A carriage on a linear arm pulls a cable chain along. This part joins the chain's moving end to the carriage. Datum: the middle of the rear top edge of the carriage's block; x right, y rearward, z up.
- M4 threads are in the block's top at (20, -6) and (34, -6). The flat top continues rearward to y 10.
- The chain's end is 23 mm wide, centred on y 77. It rests at z 47.7 and takes one M6 screw at (27, 77).
- The chain arrives from the right. Its lower run lies in the same 23 mm band, up to z -7.
- Nothing may enter that band below z 38.
- The chain pulls or presses with up to 10 N, 500 mm/s, all day.
- The part may not reach beyond x 50.
- 40 a year.

The chain's seat is 83 mm behind the screws and 47.7 mm above them, and the space below it must stay free. A C of folded sheet solves this. The base lies on the block, a web rises at x 44, and an upper flange reaches rearward under the chain's end. Base and web stop at y 63.5, 2 mm short of the chain's band.

The weakest place is the base at its two screw holes, when the chain pulls upward and lifts the base off the block. There 10 N acts at 83 mm on a section 28 x 1.5 mm, which gives 79 MPa. When the chain presses down, the base bends where it leaves the carriage at y 10: 10 N at 67 mm on 37 x 1.5 mm, 48 MPa. Stainless 304 carries that easily.

A machined block would cost more and add weight to the carriage. Sheet is laser-cut and folded, and stainless needs only tumbling, no coat. A 2 mm relief slot where the web begins keeps the fold from tearing into the flat part of the base. Two 4.5 mm holes and one of 6.6 mm take the screws.

The part in OpenSCAD (millimetres):

```openscad
/* Chain bracket, drawn upside down from the same datum: x right, y forward, z down.
   Its base lies on the carriage's block; its upper flange reaches back under the chain's end. */

$fn = 96;
eps = 0.01;

CLEAR_4 = 4.5;
CLEAR_6 = 6.6;
BAR = 40;
SHEET = 1.5;
BEND_R = 1.5;
FOLD = SHEET + BEND_R;
ARM_POST_AT = [279, 385];
BEAM_Y = ARM_POST_AT[1] - BAR;
CHAIN_X = 327;
CHAIN_PITCH = 33;
CHAIN_W = 23;
CHAIN_BOLT = 40;
CHAIN_STRAIGHT = 11;  // links before the chain turns up
CHAIN_RISE = CHAIN_PITCH * (sin(45) + sin(90) + sin(135));
CARRIAGE_X = 623;
CARRIAGE_Y = 278;
CARRIAGE_W = 88;
CARRIAGE_T = 10;
CARRIAGE_ZS = [-48, 72];
CHAIN_BRACKET_BOLTS = [[20, -6], [34, -6]];

x = CARRIAGE_W / 2;
y = CARRIAGE_Y - CARRIAGE_T - BEAM_Y;
height = BAR + CHAIN_RISE - CARRIAGE_ZS[1];
web = [y + CHAIN_W / 2 + 2, -24];
flange_x = 18;    // free edge of both flanges
back = y - 10;    // rear end of the upper flange


module block(xs, ys, zs) {
    translate([xs[0], ys[0], zs[0]])
        cube([xs[1] - xs[0], ys[1] - ys[0], zs[1] - zs[0]]);
}

// A round-ended slot between two centres.
module oblong(a, b, width) {
    hull()
        for (p = [a, b])
            translate(p) circle(d = width);
}

// Region between the centres of the two bends, open to the left.
module bend_core() {
    translate([0, FOLD - height])
        square([x - FOLD, height - 2 * FOLD]);
}

// Folded sheet: web with a flange at each end.
module bent() {
    intersection() {
        difference() {
            offset(r = FOLD) bend_core();
            offset(r = BEND_R) bend_core();
        }
        translate([flange_x, -height - 1])
            square([x, height + 2]);
    }
}

module folded_web() {
    difference() {
        translate([0, web[1], 0])
            rotate([90, 0, 0])
                linear_extrude(web[1] - back)
                    bent();
        // behind the web only the upper flange goes on
        block([x - FOLD - 4, x + 1], [back - 1, web[0]], [-height - 1, 1]);
        block([flange_x - 1, x + 1], [back - 1, web[0]], [FOLD - height, 1]);
    }
}

difference() {
    union() {
        block([4, x - FOLD], [web[0], 14], [-SHEET, 0]);
        folded_web();
    }

    // bend relief
    translate([0, 0, -SHEET - eps])
        linear_extrude(SHEET + 2 * eps)
            oblong([x - FOLD - 2, web[1] + 1], [x + 2, web[1] + 1], 2);

    for (b = CHAIN_BRACKET_BOLTS)
        translate([b[0], -b[1], -SHEET - eps])
            cylinder(d = CLEAR_4, h = SHEET + 2 * eps);

    translate([CHAIN_X + CHAIN_STRAIGHT * CHAIN_PITCH - CHAIN_BOLT - CARRIAGE_X, y, -height - eps])
        cylinder(d = CLEAR_6, h = SHEET + 2 * eps);
}
```
